Design the end piece that joins a robot's upper-arm tube to its shoulder housing; 4,000 a year. Zero is the mating face on the housing, positive toward the tube.

The housing offers a V-clamp ridge 124 mm across, with eighteen tooth spaces 1.5 mm deep, their flanks at 30° to the face. They are 3.5 mm wide at the floor, but one is 6 mm. The clamp needs the same ridge on our side: a rim that ends 2.2 mm from zero, then a flank at 30° to the face, down to a neck 118 mm across. Clamp and cover ring need the first 7 mm on our side, and the ring then seals against a shoulder 151 mm across. The tube is 110 mm outside, bored to 103 mm for 26 mm. It has a keyway 3 mm wide, 1.5 mm deep and 5 mm long at its end, which must line up with the wide tooth. Wire plugs need a 60 mm passage.

The arm bends the piece with 281 N m in steady use and 686 when the brake slips. It is exposed to oil mist and knocks.

Between a 151 mm shoulder and a 110 mm tube the piece needs a cone. It drops over 20 mm, behind a 6 mm collar, with blends of 6 and 4 mm that leave no ledge for dirt.

It is turned from thick 6061-T6 tube, toothed on the mill and anodised. Starting from tube rather than bar saves the 94 mm core, about 1.1 kg of chips a piece.

The lap that enters the arm tube is 25 mm long and 102.8 mm across, for a 0.1 mm bond line. With the slipping brake's 686 N m the adhesive sees 686 / (π x 0.0514² x 0.024) = 3.4 MPa, and the 4.4 mm wall under it 21 MPa. A 3 mm hole in the lap, in line with the wide tooth, takes the pin that enters the keyway.

The teeth stand back 0.3 mm at tips and lands, so only their flanks bear.

The model, in CadQuery:

```python
"""Shoulder flare."""

import math
import cadquery as cq

FLANK = 30
TEETH, TOOTH_H, TOOTH_TIP, INDEX_TIP, TOOTH_L = 18, 1.5, 3.5, 6, 4.5
TOOTH_RELIEF = 0.3  # at the teeth's tips and at the land between them, so that the flanks alone bear
RIDGE_H = 3
RIDGE_TIP = 2.2
INDEX_D = 3
INDEX_HOLE = 9
INDEX_PROUD = 1
INDEX_Z = 3
DOWEL_TIGHT = 0.02
JOINT_R, BAND, RIDGE = 75.5, 14, 62  # the large joint
TUBE_D, TUBE_BORE = 110, 103  # the upper tube's outside and its bored laps
TUBE_LAP, BOND_LINE = 25, 0.1
COLLAR_BLEND, CONE_BLEND = 6, 4
COLLAR, CONE, BORE = 6, 20, 94


def tan(angle):
    return math.tan(math.radians(angle))


def tooth_ring(inner, outer, relief=0):
    """Face teeth that hang below z = 0; the wider one at +x clocks the joint. Teeth stand back by the relief, and are wider for it."""
    run = TOOTH_H / tan(FLANK)
    ring = cq.Workplane("XY")
    for k in range(TEETH):
        tip = (TOOTH_TIP if k else INDEX_TIP) / 2 + relief / tan(FLANK)
        tooth = (
            cq.Workplane("YZ")
            .workplane(offset=inner - 2)
            .polyline([(-tip - run, 0), (-tip, -TOOTH_H), (tip, -TOOTH_H), (tip + run, 0)])
            .close()
            .extrude(outer - inner + 3)
            .rotate((0, 0, 0), (0, 0, 1), 360 * k / TEETH)
        )
        ring = ring.add(tooth)
    limits = (
        cq.Workplane("XY")
        .workplane(offset=-2 * TOOTH_H)
        .circle(outer)
        .circle(inner)
        .extrude(2 * TOOTH_H + 1)
    )
    return ring.combine().intersect(limits)


shoulder = BAND / 2
cone_start = shoulder + COLLAR
cone_end = cone_start + CONE
seat = cone_end + 2  # how far from its mating face the flare meets the tube
end = seat + TUBE_LAP
lap = TUBE_BORE / 2 - BOND_LINE
neck = RIDGE - RIDGE_H

# The section of the flare, from (radius, z) corners
profile = [
    (BORE / 2, TOOTH_RELIEF),
    (RIDGE, TOOTH_RELIEF),
    (RIDGE, RIDGE_TIP),
    (neck, RIDGE_TIP + RIDGE_H * tan(FLANK)),
    (neck, shoulder),
    (JOINT_R, shoulder),
    (JOINT_R, cone_start),
    (TUBE_D / 2, cone_end),
    (TUBE_D / 2, seat),
    (lap, seat),
    (lap, end - 1),
    (lap - 1, end),
    (BORE / 2, end),
]

flare = cq.Workplane("XZ").polyline(profile).close().revolve(360, (0, 0), (0, 1))
flare = flare.edges().filter(lambda edge: abs(edge.Center().z - cone_start) < 0.01).fillet(COLLAR_BLEND)
flare = flare.edges().filter(lambda edge: abs(edge.Center().z - cone_end) < 0.01).fillet(CONE_BLEND)

index_hole = (
    cq.Workplane("YZ", origin=(TUBE_BORE / 2 + INDEX_PROUD, 0, seat + INDEX_Z))
    .circle((INDEX_D - DOWEL_TIGHT) / 2)
    .extrude(-INDEX_HOLE)
)
teeth = tooth_ring(RIDGE - TOOTH_L, RIDGE, TOOTH_RELIEF).translate((0, 0, TOOTH_RELIEF))

result = flare.cut(index_hole).union(teeth)
```
